The last belt of a robot's elbow turns this pulley, which turns the forearm. Heights are from the end face of the upper bearing's inner ring. The shaft is 30 mm, with a 6 mm key, 32 mm long, from 0.5 mm up; a 45 mm locknut clamps at 36 mm. The belt is AT5, 25 mm wide, its middle at 17.5 mm, and needs 64 teeth. Peak torque is 40 N m.

Below, fixed to the arm, lie a ring 86 mm across and 3 mm high and a stop block with two rubber buffers. These fill radii 23 to 44.3 mm up to 28 mm. With the elbow straight, the key points away from the block. The pulley must meet the buffers 133° to either side of that, on faces 4 mm beside the radial line, with 26 J in a runaway. A sensor on the block's side, at radius 46.8 mm, 43 mm up, must see metal for half of each turn, and change over where the elbow is straight. Fifty a year, under a cover.

Three jobs share one piece of 6061: drive, stop and flag. It is turned, hobbed and broached, with the stop's room milled out from below.

That room runs from the 42 mm hub to 90 mm across and closes 1 mm above the block. One rib, 8 mm wide, stays in it to meet the buffers. It joins hub, rim and the 7 mm web, so it is held on three sides. Stopping 26 J in some 7 mm of squeeze takes about 4 kN on average. As a beam of 24 mm, built in at both ends, the rib then sees 8 N m / 267 mm³ = 30 MPa.

The keyway is the weaker place. Normal drive presses it with 41 MPa, a runaway with about 130 MPa on average, and the peak is to be tested.

On top a half ring, 92 mm outside and 12 mm high, passes the sensor with 0.8 mm. Its 80 mm inside leaves room for a spanner on the locknut.

The model, in CadQuery:

```python
"""Elbow pulley. Keyed to the elbow's shaft. Its cup covers the stop, and the half ring on top is the home flag.
The end face of the bearing's inner ring, from which the brief counts heights, is at z = 110 here."""

import math
import cadquery as cq

LEAD_IN = 0.5
BEARINGS = {"7008": (40, 68, 15), "7006": (30, 55, 13), "6002": (15, 32, 9), "3002": (15, 32, 13), "3201": (12, 32, 15.9), "6902": (15, 28, 7), "6900": (10, 22, 6), "6800": (10, 19, 5), "688": (8, 16, 5)}
KEYSEATS = {12: (4, 2.5, 1.8), 14: (5, 3, 2.3), 15: (5, 3, 2.3), 30: (6, 3.5, 2.8)}  # keys of DIN 6885, by the shaft that has them here: width, depth in the shaft, in the hub; the standard itself pairs 8 x 7 with a shaft of 30
KEY_TIGHT = 0.03  # keyseats and keyways are so much narrower than their keys, as P9 on h6: no hub has backlash
LAND = {3: 0.2, 5: 0.61}  # pitch line to the pulley's rim
TOOTH = {3: (1.5, 1.1), 5: (2.5, 1.2)}  # width at the tip, height
FLANK = 25
GROOVE_PLAY = 0.05
STAGES = {  # pitch, belt width, teeth of the wheel, of the pinion, of the belt, middle of the belt in z
    "waist output": (3, 25, 134, 32, 150, 27.5),
    "waist middle": (3, 16, 54, 26, 100, 90.5),
    "waist motor": (3, 10, 90, 26, 117, 50.5),
    "shoulder output": (5, 32, 116, 26, 132, 55.5),
    "shoulder middle": (3, 25, 64, 24, 100, 144.5),
    "shoulder motor": (3, 10, 112, 26, 133, 177.5),
    "elbow output": (5, 25, 64, 24, 105, 127.5),
    "elbow middle": (3, 16, 68, 24, 238, 150),
    "elbow motor": (3, 10, 104, 26, 133, 165),
    "wrist output": (5, 10, 36, 16, 156, 26),
    "wrist motor": (3, 10, 58, 18, 183, 14),
}
ELBOW_RIB_HALF = 4
JOINT_COLLAR = 37
ELBOW_HUB, ELBOW_WEB, ELBOW_NUT_Z, ELBOW_PULLEY_W, ELBOW_CUP, ELBOW_FLAG, ELBOW_FLAG_H = 42, 7, 146, 27, 90, (80, 92), 12
BEAM_OUT = 110


def radius(teeth, pitch):
    return teeth * pitch / (2 * math.pi)


def rim(stage):
    pitch, _, teeth = STAGES[stage][:3]
    return radius(teeth, pitch) - LAND[pitch]


def half_section(*corners):
    """The section of a turned piece from corners (diameter, z), or (diameter, z, chamfer)."""
    points = [cq.Vector(c[0] / 2, c[1]) for c in corners]
    outline = []
    for k, corner in enumerate(corners):
        here, neighbours = points[k], (points[k - 1], points[(k + 1) % len(points)])
        outline += [here + (p - here).normalized() * corner[2] for p in neighbours] if len(corner) > 2 else [here]
    return cq.Workplane("XZ").polyline([(p.x, p.y) for p in outline]).close()


def tooth_grooves(teeth, pitch, z, width):
    """Grooves with a little play, the first on x."""
    (tip, height), flank = TOOTH[pitch], math.tan(math.radians(FLANK))
    floor, mouth = (tip + GROOVE_PLAY) / 2, (tip + GROOVE_PLAY) / 2 + (height + 0.2) * flank
    groove = (
        cq.Workplane("XY")
        .polyline([(0, -floor), (height + 0.2, -mouth), (height + 0.2, mouth), (0, floor)])
        .close()
        .extrude(width)
        .val()
    )
    return (
        cq.Workplane("XY", origin=(0, 0, z))
        .polarArray(radius(teeth, pitch) - LAND[pitch] - height - GROOVE_PLAY, 0, 360, teeth)
        .eachpoint(lambda loc: groove.moved(loc), useLocalCoordinates=True)
    )


def keyway(bore, z, length):
    width, _, depth = KEYSEATS[bore]
    return cq.Workplane("XY", origin=(0, 0, z)).box(bore / 2 + depth, width - KEY_TIGHT, length, centered=(False, True, False))


def flag_gap(d, z, height, angle):
    """The half that is cut from a pulley's raised ring, clockwise from the home sensor's angle. What stays tells on which side of zero the joint is."""
    return (
        cq.Workplane("XY", origin=(0, -(d / 2 + 8), z))
        .box(d + 16, d / 2 + 8, height, centered=(True, False, False))
        .rotate((0, 0, 0), (0, 0, 1), angle)
    )


ELBOW_PULLEY_Z = STAGES["elbow output"][5] - ELBOW_PULLEY_W / 2


def elbow_pulley_blank():
    bore, d, low, flag = BEARINGS["7006"][0], 2 * rim("elbow output"), ELBOW_PULLEY_Z, ELBOW_NUT_Z + ELBOW_FLAG_H
    return half_section(
        (bore, BEAM_OUT, LEAD_IN), (JOINT_COLLAR + 1, BEAM_OUT), (JOINT_COLLAR + 1, BEAM_OUT + 2), (ELBOW_HUB, BEAM_OUT + 2, LEAD_IN), (ELBOW_HUB, low), (d, low), (d, low + ELBOW_PULLEY_W),
        (ELBOW_FLAG[1], low + ELBOW_PULLEY_W), (ELBOW_FLAG[1], flag), (ELBOW_FLAG[0], flag), (ELBOW_FLAG[0], ELBOW_NUT_Z), (bore, ELBOW_NUT_Z, LEAD_IN),
    ).revolve(360, (0, 0, 0), (0, 1, 0))


def elbow_cup():
    """The room of the elbow's stop; the rib that is left meets its buffers."""
    depth = ELBOW_NUT_Z - ELBOW_WEB - ELBOW_PULLEY_Z
    plane = cq.Workplane("XY", origin=(0, 0, ELBOW_PULLEY_Z))
    rib = plane.box(ELBOW_CUP, 2 * ELBOW_RIB_HALF, depth, centered=(False, True, False))
    return plane.circle(ELBOW_CUP / 2).circle(ELBOW_HUB / 2).extrude(depth).cut(rib).edges("|Z").fillet(3.2)


result = (
    elbow_pulley_blank()
    .cut(elbow_cup())
    .cut(flag_gap(ELBOW_FLAG[1], ELBOW_NUT_Z, ELBOW_FLAG_H, 180))
    .cut(tooth_grooves(STAGES["elbow output"][2], 5, ELBOW_PULLEY_Z, ELBOW_PULLEY_W))
    .cut(keyway(BEARINGS["7006"][0], BEAM_OUT, ELBOW_NUT_Z - BEAM_OUT))
)
```
